A clamping hub, bored 19 H7, takes the drive from this servo motor shaft between the tip, 58 mm before the mounting face, and 15 mm before it; it brings 490 N across at 35 mm before the face, 98 N along and 13.8 N m at peak. Behind the face the shaft runs in a 30 × 55 × 13 bearing from 4.5 mm, which must hold it both ways, and a floating 20 × 47 × 14 bearing from 96 mm; a lip seal for 30 mm lies from −4 to 2 mm, keeping out coolant. The magnet core, 30 mm in bore, sits from 35 to 85 mm between 3 mm discs, an encoder coupling has a 3.95 mm slot, 3 mm deep, from 115.4 mm, and 20,000 shafts are made a year.

A clamped hub wants a true, plain cylinder, so the end is ground to 19 h6, within 0.02 mm of the journals' axis, and has no keyway.

The step at its root is the weakest section. 490 N × 20.4 mm makes 10 N m, or 15 MPa in 19 mm. The peak torque of 13.8 N m adds 10 MPa in shear, which makes √(15² + 3 × 10²), or 23 MPa, together. The 0.6 mm fillet there raises that locally, still far below what 42CrMo4 bears. The shaft is turned from bar, then ground at its fits. No wheel can grind a sharp inner corner, so both journals and the core seat meet their shoulders in 0.4 mm fillets, which clear the bearings' 1 mm corners and the front disc's 0.5 mm chamfer.

The seal land is 29.9 mm, just under the bearing's bore, so the bearing slides over it to its 30.01 mm journal. A 36 mm collar stops the bearing behind, and a circlip in a 28.6 mm groove stops it in front. Together they take axial load both ways.

The core presses on a 30.06 mm seat, followed by a 26 mm shoulder and a 20.01 mm rear journal. A 4 mm tang at the tail fits tightly in the coupling's slot, with 0.7 mm left at the end for growth.

The part in FreeCAD (millimetres):

```python
"""Finned shaft."""

import math

import FreeCAD as App
import Part
from FreeCAD import Vector


class Sizes(dict):
    """A group of named sizes."""

    def __getattr__(self, name):
        return self[name]


LEAD = 0.5  # lead-in chamfers
FILLET = 0.4  # where a ground seat meets its shoulder; clears the bearings' corners and the front end disc's chamfer
END_DISC = 3
CORE_GRIP = 0.06  # interference of the front end disc, and of the rotor sheets and the rear end disc on their knurl, which is drawn as a plain cylinder
BEARING_GRIP = 0.01
CORE_70 = Sizes(seat=30, rear_bearing=(20, 47, 14), rear_shoulder=26)
CIRCLIPS = {30: Sizes(groove=28.6, t=1.5)}
CIRCLIP_PLAY, JOURNAL_NOSE = 0.1, 3
SPRING_ROOM = 2.5
BEARING_WALL = 3.5
STUB, TANG, TANG_H = 12, 4, 3
COUPLING = Sizes(front=-0.6, play=0.7)  # the play takes up the stack's length
FINNED = Sizes(front=13, bearing_z=4.5, bearing=(30, 55, 13), collar=36, seal=(30, 42, 6), frame=94, encoder=9)
CENTRE = 3  # centre holes
FINS_MOTOR = Sizes(frame=FINNED, core=CORE_70, start=35, stack=50, straight=(19, 58, 14))


def tan(degrees):
    return math.tan(math.radians(degrees))


def rear_face(m):
    """Where the rear bracket bears: on the frame."""
    return m.frame.front + m.frame.frame


def encoder_face(m):
    return rear_face(m) + m.frame.encoder


def rear_bearing_z(m):
    return encoder_face(m) - BEARING_WALL - SPRING_ROOM - m.core.rear_bearing[2]


def turned(profile):
    """Revolves a closed profile of (r, z), or (r, z, radius) where an arc leads to the point."""
    edges = []
    for a, b in zip(profile, profile[1:] + profile[:1]):
        p, q = Vector(a[0], 0, a[1]), Vector(b[0], 0, b[1])
        if len(b) > 2:
            chord = q - p
            sagitta = b[2] - math.sqrt(b[2] ** 2 - (chord.Length / 2) ** 2)
            side = Vector(-chord.z, 0, chord.x).normalize()
            edges.append(Part.Arc(p, (p + q) * 0.5 + side * sagitta, q).toShape())
        else:
            edges.append(Part.LineSegment(p, q).toShape())
    return Part.Face(Part.Wire(edges)).revolve(Vector(0, 0, 0), Vector(0, 0, 1), 360)


def journal_radius(bearing):
    return (bearing[0] + BEARING_GRIP) / 2


def land_radius(f):
    """The lip seal's land, over which the front bearing slips."""
    return min(f.seal[0], f.bearing[0] - 0.1) / 2


def shaft_front(m):
    """The profile from the tip to the collar, as (r, z) or (r, z, radius)."""
    f = m.frame
    journal, shoulder, land, collar = journal_radius(f.bearing), f.bearing_z + f.bearing[2], land_radius(f), f.collar / 2
    d, tip, step = m.straight
    return [(d / 2 - 1, -tip), (d / 2, 1 - tip), (d / 2, -step - 0.6), (d / 2 + 0.6, -step, 0.6), (land - 1, -step), (land, 1.7 - step),
            (land, f.bearing_z - JOURNAL_NOSE - 1), (journal, f.bearing_z - JOURNAL_NOSE), (journal, shoulder - FILLET), (journal + FILLET, shoulder, FILLET),
            (collar, shoulder), (collar, m.start - END_DISC)]


def shaft_rear(m):
    """The profile from the collar to the tang."""
    seat, journal, shoulder = (m.core.seat + CORE_GRIP) / 2, journal_radius(m.core.rear_bearing), m.core.rear_shoulder / 2
    core_end, z = m.start + m.stack + END_DISC + 0.5, rear_bearing_z(m)
    past, end = z + m.core.rear_bearing[2] + 1, encoder_face(m) + COUPLING.front + TANG_H - COUPLING.play
    return [(seat + FILLET, m.start - END_DISC), (seat, m.start - END_DISC + FILLET, FILLET), (seat, core_end - LEAD), (seat - LEAD, core_end), (shoulder, core_end),
            (shoulder, z), (journal + FILLET, z), (journal, z + FILLET, FILLET), (journal, past - 1),
            (journal - LEAD, past), (STUB / 2, past), (STUB / 2, end - LEAD), (STUB / 2 - LEAD, end)]


def tang_cut(z0, z1):
    return [Part.makeBox(2 * STUB, STUB, z1 - z0, Vector(-STUB, y, z0)) for y in (-TANG / 2 - STUB, TANG / 2)]


def circlip_groove(f):
    """Diameter, front flank and rear flank."""
    clip = CIRCLIPS[f.bearing[0]]
    return clip.groove, f.bearing_z - clip.t, f.bearing_z + CIRCLIP_PLAY


m = FINS_MOTOR

profile = shaft_front(m) + shaft_rear(m)
tip, end = profile[0][1], profile[-1][1]
part = turned([(0, tip)] + profile + [(0, end)])
groove, z0, z1 = circlip_groove(m.frame)
part = part.cut(turned([(groove / 2, z0), (m.frame.collar / 2, z0), (m.frame.collar / 2, z1), (groove / 2, z1)]))
for box in tang_cut(end - TANG_H, end):
    part = part.cut(box)
for z, way in ((tip, 1), (end, -1)):
    part = part.cut(Part.makeCone(CENTRE / 2, 0, CENTRE / 2 / tan(30), Vector(0, 0, z), Vector(0, 0, way)))

result = part
Part.show(result)
```
